Each wheel leg of a field robot is turned by a gearmotor through one pair of spur gears. Design the small gear.
- It drives a gear of module 2 with 76 teeth and a 20° pressure angle, 15 mm wide, at 95 mm between centres.
- Motor shaft: 14 mm in diameter, with a 5 mm key. It stands 16.5 mm above its shoulder and has an M6 thread in its end.
- The large gear lies between 1 and 16 mm above that shoulder.
- Torque on the motor shaft: 15 N m rated, 20 N m peak, in both directions, at up to 30 rpm.
- The pair is lightly greased and may get damp.
- The gear must come off for service without a puller.
- Quantity: 80 a year.

A centre distance of 95 mm leaves 19 teeth for the pinion, a ratio of 4:1. Nineteen teeth at 20° can be hobbed without undercut, so the roots keep their full strength.

At peak torque the tooth force is 20 / 0.019 = 1,050 N. Over 15 mm of contact, with a form factor of 0.31, that bends a tooth with about 113 MPa. C45 carries this without hardening, and zinc plating deals with the damp.

The pinion is 17 mm wide and overlaps the large gear by 1 mm on each side, so a small error in height costs no contact. It also stands 0.5 mm proud of the shaft's end. A washer under an M6 screw can therefore clamp it against the shoulder, and it slides off once the screw is out.

The teeth are cut 0.12 mm thin for backlash. The keyway lies under a tooth, where the metal is thickest.

The part in FreeCAD (millimetres):

```python
"""Steering pinion, about the z axis. The motor shaft's shoulder lies at z = 81, and the large gear from z = 82 to 97."""

import math
import FreeCAD as App
import Part
from FreeCAD import Vector

GEAR_TOP = 97
SPINDLE_TOP = 109
STEER_MODULE = 2
PINION_TEETH = 19
GEAR_W = 15
BACKLASH = 0.12
PINION_KEYWAY = (5, 9.3)
Z = Vector(0, 0, 1)


def polar(r, degrees, z=0):
    return Vector(r * math.cos(math.radians(degrees)), r * math.sin(math.radians(degrees)), z)


def spin(profile):
    """Revolve a half section of (x, z) points about the z axis."""
    points = [Vector(x, 0, z) for x, z in profile]
    return Part.Face(Part.makePolygon(points + points[:1])).revolve(Vector(0, 0, 0), Z, 360)


def keyway(width, reach):
    """Right through a hub, on its +x side."""
    return Part.makeBox(reach, width, 400, Vector(0, -width / 2, -200))


def gear_outline(z, module, teeth, phase=0):
    """20 degree involute teeth; one points along +x, turned by phase."""
    pitch_r, angle = module * teeth / 2, math.radians(20)
    base_r, tip_r, root_r = pitch_r * math.cos(angle), pitch_r + module, pitch_r - 1.25 * module

    def half_tooth(r):
        roll = math.acos(min(base_r / r, 1))
        return math.degrees((math.pi * module / 2 - BACKLASH) / (2 * pitch_r) + math.tan(angle) - angle - math.tan(roll) + roll)

    radii = (max(base_r, root_r), pitch_r, tip_r)
    edges = []
    for k in range(teeth):
        a = phase + 360 * k / teeth
        rising = [polar(r, a - half_tooth(r), z) for r in radii]
        falling = [polar(r, a + half_tooth(r), z) for r in reversed(radii)]
        root_start = polar(root_r, a - half_tooth(root_r), z)
        root_end = polar(root_r, a + half_tooth(root_r), z)
        next_root = polar(root_r, a + 360 / teeth - half_tooth(root_r), z)
        if root_r < base_r:
            edges.append(Part.makeLine(root_start, rising[0]))
        edges.append(Part.Arc(*rising).toShape())
        edges.append(Part.makeLine(rising[-1], falling[0]))
        edges.append(Part.Arc(*falling).toShape())
        if root_r < base_r:
            edges.append(Part.makeLine(falling[-1], root_end))
        edges.append(Part.makeLine(root_end, next_root))
    return Part.Face(Part.Wire(edges))


PINION_SPAN = (GEAR_TOP - GEAR_W - 1, GEAR_TOP + 1)
bottom, top = PINION_SPAN
tip_r = STEER_MODULE * (PINION_TEETH + 2) / 2
bore_r = 14 / 2
lead_in = 0.5

# The blank stands 1 mm proud of the teeth, with its seam in the tooth gap at -x
blank = spin([
    (0, bottom),
    (-(tip_r - lead_in), bottom),
    (-(tip_r + 1), bottom + lead_in + 1),
    (-(tip_r + 1), top - lead_in - 1),
    (-(tip_r - lead_in), top),
    (0, top),
])

# Bore with a lead-in at both ends, its seam inside the keyway
bore = spin([
    (0, bottom - 1),
    (bore_r + lead_in + 1, bottom - 1),
    (bore_r, bottom + lead_in),
    (bore_r, top - lead_in),
    (bore_r + lead_in + 1, top + 1),
    (0, top + 1),
])

gear = gear_outline(0, STEER_MODULE, PINION_TEETH).extrude(Z * SPINDLE_TOP)
part = gear.common(blank).cut(bore).cut(keyway(*PINION_KEYWAY))

result = part.removeSplitter()
Part.show(result)
```
